Front shell of a toy robot's torso, which straddles the car's nose with two legs. Datum: hip axis at mid-plane; x left, y back, z up.

- Back shell: meets it on the plane y = -22.9 + 0.37 z; screws at (x, z) = (±29.7, -74), (±27.5, -32), (±27.5, 40).
- Nose: 44.3 wide, on a 4 mm pin at (y, z) = (-61, -86).
- Hip bushes 9.0, between the shells at x = ±31 to ±34.6.
- Lift gearbox: ears at (23, -26, -11), (-23, -19, 30); front at y = -34, z = 29.
- Chest cover screws: (±29, -28, 55), (0, -57, -17).
- Side covers: seats at x = ±42, (y, z) = (-44, -37), (-58, -64).
- Circuit board at y = -37, holes (x, z) = (-12, -16.6), (14.3, -34.9).
- 3 mm lamps: chest (±6.5, 12.5); sides (y, z) = (-13.9, 0).
- Wiring: a bundle 3.8 thick, tied where it passes (-21, -19.5, -21.8).
- Shoulder drum sweeps radius 26 about (13, 84).
- Hinge load 40 N over both legs. 50,000 a year.

Nearly everything in the torso hangs on this shell, so its posts decide the process: ABS, injection moulded, drawn toward the front, with 1.6 mm walls. Side cores form what faces sideways: the side covers' bosses, the hinge bores and the side lamps' seats. The two upper posts for the chest cover run on 5.4 mm inside the wall, and there they taper 0.6° toward their free ends. If they went on widening as they do outside, they would gain 0.06 mm a side and drag on the core.

The legs are hollow and open at the back. Pads on their inner faces leave the nose about 0.3 mm of side play, and the pin's bores are 4.2. A rib across each leg ties its screw post to the walls, because the hinge load enters just below.

Each hip bush sits between the shells. From this side a 9.9 mm high tongue closes on it with a curved end, so the bush can't creep forward. The same tongue holds the side lamp.

The chest swells forward to make room for the gearbox. The top is cut away to a radius of 27 about the shoulder, 1 mm clear of the drum. A hollow post in the belly gives the wiring something to be tied to.

The model, in CadQuery:

```python
"""Torso front. The hip axis, the brief's datum, lies at (y, z) = (87, 138) here."""

import math
import cadquery as cq

WALL = 1.6
DRAFT = 1.0
PIN_DRAFT = 0.6  # bosses, ribs and bores
PLAY = 0.2  # on the diameter of a moulded running fit
PILOT_D = 2.1
POST_D = 5.2
NOSE_PIN = (26, 52)
HIP = (87, 138)
SHOULDER = (100, 222)
SIDE = "YZ"  # outlines in (y, z), heights along x
FRONT = "XZ"  # outlines in (x, z), heights along -y
BOTH = (1, -1)


def polar(radius, angle, about=(0, 0)):
    return about[0] + radius * math.cos(math.radians(angle)), about[1] + radius * math.sin(math.radians(angle))


def bearing(a, b):
    """The direction from a to b, in degrees."""
    return math.degrees(math.atan2(b[1] - a[1], b[0] - a[0]))


def lean(height, draft=DRAFT):
    return abs(height) * math.tan(math.radians(draft))


def corners(outline, inset=0):
    """An outline drawn taut round circles (x, y, r) or points (x, y), and moved in by inset.

    Each sharp corner gives one point, each round one the start, middle and end of its arc."""
    circles = [(*c, 0)[:3] for c in outline]
    if sum(a[0] * b[1] - b[0] * a[1] for a, b in zip(circles, [*circles[1:], circles[0]])) < 0:
        circles = circles[::-1]
    normals = [
        bearing(a, b) - math.degrees(math.acos((a[2] - b[2]) / math.dist(a[:2], b[:2])))
        for a, b in zip(circles, [*circles[1:], circles[0]])
    ]
    points = []
    for k, (x, y, r) in enumerate(circles):
        before = normals[k - 1]
        half = (normals[k] - before) % 360 / 2
        if r:
            points.append([polar(r - inset, before + turn, (x, y)) for turn in (0, half, 2 * half)])
        else:
            points.append([polar(-inset / math.cos(math.radians(half)), before + half, (x, y))])
    return points


def prism(outline, half, inset=0):
    """An outline in (y, z), extruded to half on each side of the middle; its first corner is sharp."""
    (first,), *rest = corners(outline, inset)
    sketch = cq.Workplane(SIDE, origin=(-half, 0, 0)).moveTo(*first)
    for start, *arc in rest:
        sketch = sketch.lineTo(*start)
        if arc:
            sketch = sketch.threePointArc(*arc)
    return sketch.close().extrude(2 * half)


def box(x0, x1, y0, y1):
    return [(x0, y0), (x1, y0), (x1, y1), (x0, y1)]


def mirrored(half):
    """A whole outline, or set of corners, from its half at +x."""
    return [*half, *((-p[0], *p[1:]) for p in half[::-1] if p[0])]


def handed(points, side):
    return [(side * p[0], *p[1:]) for p in points]


def spun(profile, centre, at):
    """A profile of (r, height), turned about the height axis through centre."""
    solid = cq.Workplane("XZ").polyline(profile).close().revolve(360, (0, 0), (0, 1)).val()
    return cq.Workplane(obj=solid.moved(cq.Location(cq.Plane.named(at)) * cq.Location((*centre, 0))))


def peg(centre, d, start, end, at=FRONT, draft=PIN_DRAFT):
    """A drafted pin or bore: d across at start, leaning in toward end."""
    return spun([(0, start), (d / 2, start), (d / 2 - lean(end - start, draft), end), (0, end)], centre, at)


def bore(centre, d, start, end, at=FRONT, mouth=0.3, draft=0):
    """A seat with a lead-in at start."""
    way = math.copysign(1, end - start)
    profile = [
        (0, start - way * 0.01),
        (d / 2 + mouth, start - way * 0.01),
        (d / 2, start + way * mouth),
        (d / 2 - lean(end - start, draft), end),
        (0, end),
    ]
    return spun(profile, centre, at)


def faceted(facets):
    """The solid within flat facets, each a list of corners."""
    faces = [cq.Face.makeFromWires(cq.Wire.makePolygon([cq.Vector(*p) for p in f], close=True)) for f in facets]
    return cq.Workplane(obj=cq.Solid.makeSolid(cq.Shell.makeShell(faces)))


def post(spot, joint, root, at=FRONT):
    """A boss for a tapping screw, from its root in the wall up to the joint."""
    return peg(spot, POST_D, joint, root, at, -PIN_DRAFT)


def pilot(spot, joint, floor, at=FRONT):
    return bore(spot, PILOT_D, joint, floor, at, draft=0.55)


HINGE_PIN_D = 4
TIE_BUNDLE = 10.8
HARNESS_D = 3.8  # four leads of 1.2 (24 AWG) and five of 0.8 (28 AWG)
NOSE_HALF = 22.5
CASE_EARS = {1: (23, 61, 127), -1: (-23, 68, 168)}
TORSO_HALF, HIP_BUSH_D, YOKE_R = 35, 9, 26
TORSO_FRONT = [(70, 216, 0), (58, 182, 0), (47, 146, 0), (33, 106, 0), (30, 97, 0), (22, 80, 0), (25, 52, 16.3)]
TORSO_BACK = [(26.8, 35.2, 0), (35, 39, 0), (54, 68, 0), (73, 87, 0), (79, 109, 0), (*HIP, 28.5), (90, 175, 0), (97, 194, 0), (102, 216, 0)]
TORSO_OUTLINE = TORSO_BACK + TORSO_FRONT
TORSO_TOP, TORSO_RAKE = 207, 0.37  # the seam between its shells leans back by this slope
NOTCH = mirrored([(24.5, 10), (24.5, 91), (18.5, 97)])  # between the legs
NOSE_PAD = box(NOSE_HALF - 0.1, 25.4, NOSE_PIN[1] - 4.5, NOSE_PIN[1] + 4.5)  # on each leg; it leaves the nose 0.3 of side play
HUMP = [(45.2, 139), (43.2, 148), (59.6, 203), (65, 205.5), (90, 207), (90, 137)]  # room for the lift motor
SKIRT_CORNERS = [(30.6, 30.6, 97.2), (34.7, 30.6, 97.2), (34.6, 28.2, 100.2), (34.6, 35.1, 119), (33, 38.2, 119), (34.7, 38.6, 120), (34.7, 33.6, 106), (30.6, 33.6, 106)]  # runs up to the pad on each flank
SKIRT_FACETS = [(0, 1, 5), (0, 5, 4), (0, 4, 7), (0, 7, 2), (0, 2, 1), (7, 2, 3), (7, 3, 4), (3, 4, 5), (1, 5, 6), (1, 2, 6), (2, 6, 5), (2, 5, 3)]
TORSO_SCREWS = mirrored([(29.7, 64), (27.5, 106), (27.5, 178)])  # (x, z)
CHEST_SCREWS = [(29, 59, 193), (-29, 59, 193), (0, 30, 121)]
FLANK_SCREWS, FLANK_JOINT = [(43, 101), (29, 74)], 42
CHEST_LAMPS = [(6.5, 150.5), (-6.5, 150.5)]
LAMP_SEAT, LED_SEAT_D = 46.6, 3.08
HIP_LAMP = polar(13.9, 180, HIP)
HIP_LAMP_SEAT = 31.7
TORSO_BOARD_AT = (-2, 50, 112.4)
TORSO_BOARD_HOLES = [(-10, -9), (16.3, 9.3)]
TIE_POST, TIE_POST_D, TIE_Y = (-26.2, 117.6), TIE_BUNDLE - HARNESS_D, 67.5  # the harness is tied to this post


def seam(z):
    return 26 + TORSO_RAKE * (z - 35)


def raked(outline, side, inset, draft=DRAFT, past=0):
    """A drafted extrusion along y from the torso's leaning seam, toward the front (-1) or the back (1)."""
    levels = [(-past, inset - lean(past, abs(draft))), (90, inset + lean(90, draft))]
    near, far = [
        [(x, seam(z) + side * depth, z) for ((x, z),) in corners(outline, level_inset)]
        for depth, level_inset in levels
    ]
    return faceted([near, far, *([near[k - 1], near[k], far[k], far[k - 1]] for k in range(len(near)))])


def torso_body(side, inset):
    past = 10 * bool(inset)
    body = prism(TORSO_OUTLINE, 40, inset).intersect(
        raked(box(-TORSO_HALF, TORSO_HALF, 20, 230), side, inset, PIN_DRAFT, past)
    )
    if side < 0:
        hump = prism(HUMP, 40, inset).intersect(raked(box(-19.5, 19.5, 20, 230), side, inset, DRAFT, past))
        body = body.union(hump)
    return body.cut(raked(NOTCH, side, -inset, -PIN_DRAFT, 1 + past))


front = (
    torso_body(-1, 0)
    .cut(torso_body(-1, WALL))
    .cut(peg(SHOULDER, 2 * YOKE_R + 2, -50, 50, SIDE, 0))
    .cut(prism([(50, TORSO_TOP - 1), (110, TORSO_TOP + 2), (110, 240), (50, 240)], 50))
    .cut(prism([(63, 203), (95, 190), (95, 220), (66, 220)], 17.8))
)
inside = torso_body(-1, WALL / 2)

for x, z in TORSO_SCREWS:
    front = front.union(post((x, z), -seam(z) + 1.2, 0).intersect(inside))
    if z < NOTCH[1][1]:  # across each leg
        depth = seam(z) - 1.2
        spread = 2 * lean(depth, 0.55)
        rib = cq.Workplane("ZX", origin=(x, 0, z)).rect(3.6 + spread, 10 + spread).extrude(depth, taper=0.55)
        front = front.union(rib.intersect(inside))
for x, y, z in CASE_EARS.values():
    front = front.union(post((x, z), -y, -30).intersect(inside))
for x, y, z in CHEST_SCREWS:
    front = front.union(post((x, z), -y, -y - 10).cut(inside))
    front = front.union(post((x, z), -y - 10, -y).intersect(inside))  # inside the wall they taper toward their free ends, to leave the core
for p in CHEST_LAMPS:
    front = front.union(peg(p, 6, -LAMP_SEAT, -LAMP_SEAT + 3.4, draft=0))

for x, z in TORSO_SCREWS:
    front = front.cut(pilot((x, z), -seam(z) + 1.2, -seam(z) + 17))
for x, y, z in CASE_EARS.values():
    front = front.cut(pilot((x, z), -y, -y + 10))
for x, y, z in CHEST_SCREWS:
    front = front.cut(pilot((x, z), -y, -y - 11))
for p in CHEST_LAMPS:
    front = front.cut(bore(p, LED_SEAT_D, -LAMP_SEAT, -40))

both = inside.union(torso_body(1, 0))
front = front.union(peg(TIE_POST, TIE_POST_D - 0.1, -TIE_Y - 2.5, -30, draft=-0.55).intersect(both))
front = front.cut(peg(TIE_POST, TIE_POST_D - 2.4, -TIE_Y - 2.6, -42, draft=0.55))

x, y, z = TORSO_BOARD_AT
for u, v in TORSO_BOARD_HOLES:
    front = front.union(post((x + u, z - v), -y, -20).intersect(inside))
for u, v in TORSO_BOARD_HOLES:
    front = front.cut(pilot((x + u, z - v), -y, -y + 9))

for s in BOTH:
    front = front.union(prism(box(NOSE_PIN[0] - 5, 50, 30, 70), 40).intersect(raked(handed(NOSE_PAD, s), -1, 0)))
    skirt = handed(SKIRT_CORNERS, s)
    front = front.union(faceted([[skirt[k] for k in facet] for facet in SKIRT_FACETS]))
    # a tongue shuts the hip bush in, and holds the hip's lamp
    tongue = cq.Workplane("ZX", origin=(s * 32.9, 40, HIP[1])).rect(9.9, 3).extrude(HIP[0] - 2.6 - 40, taper=0.55)
    front = front.union(tongue.intersect(both))
    front = front.cut(bore(HIP_LAMP, LED_SEAT_D, s * HIP_LAMP_SEAT, s * 40, SIDE, mouth=0.05))

front = front.cut(peg(NOSE_PIN, HINGE_PIN_D + PLAY, -40, 40, SIDE, 0))
front = front.cut(peg(HIP, HIP_BUSH_D + PLAY, -40, 40, SIDE, 0))

for s in BOTH:
    for p in FLANK_SCREWS:
        front = front.union(post(p, s * FLANK_JOINT, s * (TORSO_HALF - 1), SIDE))
        front = front.cut(pilot(p, s * FLANK_JOINT, s * (TORSO_HALF - 2.2), SIDE))

result = front
```
